Where a lift frame's beam crosses a cross tube, the two must come apart for repair and line up again afterwards. You are designing what sits between them, fixed to the tube.

Both are hollow sections 76.2 wide, the beam with walls of 6.35 and the tube with walls of 4.76, and cross at right angles. Datum: the crossing's centre, x along the beam. Two folded brackets are welded to the beam's sides; each stands on the seat over x ±75, from 38.1 to 98.1 out from the beam's centre, and is 4.76 thick at the foot. Each has two clearance holes for M10 × 20 bolts, at x ±48 and 74.1 from the centre. The tube's top is 12.7 below the beam.

The crossing carries up to 9 kN downward. The frame is painted mild steel. Quantity: 120 a year.

The gap between tube and beam is 12.7, so a flat plate of that thickness fills it, and the 9 kN passes straight through. It gathers where the walls of beam and tube cross. Even on those four spots of 6.35 × 4.76 alone, 121 mm² in all, that is 74 MPa, under a third of the plate's yield of 235.

The outline follows the brackets' feet: 150 × 196.2, with corners of 4. It is laser-cut S235, welded on the tube.

The four holes are tapped M10, so the beam is bolted from above without nuts. At x ±48 they lie 10 outside the tube's side. That matters because a 20 bolt passes 4.76 of bracket and 12.7 of plate, and comes out 2.5 below, where it has free air.

Tapping follows welding, so that the threads are not distorted by heat or filled with spatter.

The part in CadQuery (millimetres):

```python
"""Seat plate."""

import cadquery as cq

SLAB = 12.7
BEAM_W = 76.2
BRACKET_W, BRACKET_D, BRACKET_BOLT = 150, 60, (48, 36)
SIDES = (-1, 1)

SEAT_BOLTS = [(j * BRACKET_BOLT[0], k * (BEAM_W / 2 + BRACKET_BOLT[1])) for j in SIDES for k in SIDES]

result = (
    cq.Workplane("XY")
    .box(BRACKET_W, BEAM_W + 2 * BRACKET_D, SLAB, centered=(True, True, False))
    .edges("|Z")
    .fillet(4)
    .faces(">Z")
    .workplane(origin=(0, 0, SLAB))
    .pushPoints(SEAT_BOLTS)
    .hole(10)
)
```
